An electromagnet shakes a feed rail. Its 230 V winding needs an insulating body that also holds the wire still.

Datum: axis of the core's middle leg, at the yoke face.

1. The leg is 22 mm square. On both sides the core leaves a window 13 mm wide and 37 mm long.
2. The wound bobbin is 32 mm long, with flanges 42.4 mm square and 10.2 mm corner radii. The winding is flush with their edges, and the bore clears the leg by 0.1 mm.
3. At the yoke end the bobbin has a cable boss 18 x 9 mm, 12 to 21 mm from the axis and 5 mm high. Its end must stay free.
4. Above and below the core, other metal comes within 24.6 mm of the axis.
5. The finished coil slides on to the leg from the open end. It then shakes at 50 Hz with about 2 g.
6. Quantity: 150 a year.

Fine wire that shakes at 50 Hz chafes unless every turn is held, so the wound bobbin is cast into epoxy. Pouring under vacuum draws the air out from between the turns. At 150 a year a simple pouring mould is enough, and an injection tool would hardly pay.

The resin adds 2.2 mm outside the winding and beyond both flanges. The body becomes 46.8 mm square and 36.4 mm long. It leaves 0.6 mm in the width of the core's window and 0.6 mm in its length, and its sides stay 1.2 mm from the nearest other metal.

It covers the flanges' outer faces right down to the bore. Along the joint between resin and bobbin, the way from winding to core is therefore more than 10 mm. The corners follow the winding with a 12.4 mm radius, so the wall is even all round. The cable boss stands 2.8 mm out of the resin.

The model, in OpenSCAD:

```openscad
// Coil resin. Cast round the wound former, flanges and all; the nearest bare steel is 10 from the winding along the bonded joint.
// z = 0 is the former's yoke end, 2.2 from the yoke face; +Z points to the core's open end, and +Y up, so the cable boss passes over the yoke.

$fn = 96;
eps = 0.01;

CORE_LEG = 22;
FORMER_L = 32;
FORMER_T = 0.9;
FORMER_PLAY = 0.1;
WINDING_T = 9.2;
RESIN_T = 2.2;
COIL_LEAD_Z = -5;

WINDING = [FORMER_PLAY + FORMER_T, FORMER_PLAY + FORMER_T + WINDING_T];

module block(x0, x1, y0, y1, z0, z1) {
    translate([x0, y0, z0])
        cube([x1 - x0, y1 - y0, z1 - z0]);
}

// A rounded block that reaches a distance out from the core's middle leg.
module round_leg(distance, z0, z1) {
    translate([0, 0, z0])
        linear_extrude(z1 - z0)
            offset(r = distance)
                square(CORE_LEG, center = true);
}

// The space that the former and its winding fill.
module wound_former() {
    round_leg(WINDING[1], 0, FORMER_L);
    block(-9, 9, CORE_LEG / 2 + 1, CORE_LEG - 1, COIL_LEAD_Z, eps);  // boss in which the cable is soldered on and potted
}

difference() {
    round_leg(WINDING[1] + RESIN_T, -RESIN_T, FORMER_L + RESIN_T);
    round_leg(FORMER_PLAY, -RESIN_T - eps, FORMER_L + RESIN_T + eps);
    wound_former();
}
```
